Nine battery cells stand in a robot's case as one block, and a frame at each end must hold them apart and down.

- Cells: up to 18.6 mm in diameter, 65 mm long, 46 g each, lying level in three rows of three at 20 mm pitch. Their ends must stay free for welded strips.
- Datum for each frame: the case floor and the block's middle plane.
- Screw bosses for 2.9 mm tapping screws stand 36 mm to each side of the middle, 7.5 mm high, 4 mm in from the cells' ends.
- From floor to lid there are 67 mm.
- A fan opening of 37.4 mm lies under the middle of the cells' length; air must rise between them.
- Load: 0.42 kg of cells, with knocks from driving.
- Case air up to about 50 °C.
- 10 a year.

The frame must insulate, grip nine cells and leave the air path open. I make it in PA12 by powder printing, which forms thin webs without tools and stands 50 °C.

It is a 63 mm square, 8 mm thick, with nine 18.8 mm holes. The largest cell has 0.2 mm of play, taken up by silicone, and 1.2 mm of nylon stays between neighbours. A 0.3 mm chamfer leads the cells in.

Two frames of 8 mm leave 49 mm of the cells' length open, more than the 37.4 mm fan opening below. The frame ends flush with the cells, so the strips lie flat.

Wings 3.5 mm thick reach out to the bosses and carry a 3.4 mm hole each. They sit 7 mm above the frame's lower edge, so the block hangs between the bosses, 0.5 mm above the floor. Its top then lies 3.5 mm under the lid.

CAD program (FreeCAD, mm):

```python
"""Cell frame.

The origin lies on the middle cell's axis, 32 mm above the case floor.
In the case y (REAR) points up, and z runs along the cells.
BOSS_H and BATTERY_Z count from the underside of the floor, which is CASE_FLOOR thick.
"""

import FreeCAD as App
import Part
from FreeCAD import Vector

SIDES = (-1, 1)  # left, right
M3_HOLE = 3.4
CORNER_R = 5
CASE_FLOOR = 2.5
BOSS_H = 10
CELL_D = 18.4
CELL_HOLE = 18.8
CELL_PITCH = 20
CELL_FRAME_W = 63
CELL_FRAME_T = 8
CELL_FOOT = 36
CELL_FOOT_T = 3.5
BATTERY_Z = CASE_FLOOR + 0.5 + CELL_FRAME_W / 2
UP = Vector(0, 0, 1)
REAR = Vector(0, 1, 0)


def rounds(d, points, way, length):
    """Bosses or holes that run from each point along way."""
    return [Part.makeCylinder(d / 2, length, Vector(*p), way) for p in points]


foot = BOSS_H - BATTERY_Z
frame = Part.makeBox(CELL_FRAME_W, CELL_FRAME_W, CELL_FRAME_T,
                     Vector(-CELL_FRAME_W / 2, -CELL_FRAME_W / 2, 0))
frame = frame.makeFillet(CORNER_R, [e for e in frame.Edges if e.BoundBox.ZLength > CELL_FRAME_T / 2])
foot_w = 2 * CELL_FOOT + 8
frame = frame.fuse(Part.makeBox(foot_w, CELL_FOOT_T, CELL_FRAME_T, Vector(-foot_w / 2, foot, 0)))
frame = frame.removeSplitter()

cells = [(i * CELL_PITCH, j * CELL_PITCH, 0) for i in (-1, 0, 1) for j in (-1, 0, 1)]
frame = frame.cut(rounds(CELL_HOLE, cells, UP, CELL_FRAME_T))
frame = frame.makeChamfer(0.3, [e for e in frame.Edges
                                if isinstance(e.Curve, Part.Circle) and e.Curve.Radius > CELL_D / 2])
frame = frame.cut(rounds(M3_HOLE, [(s * CELL_FOOT, foot, CELL_FRAME_T / 2) for s in SIDES], REAR, CELL_FOOT_T))

result = frame
Part.show(result)
```
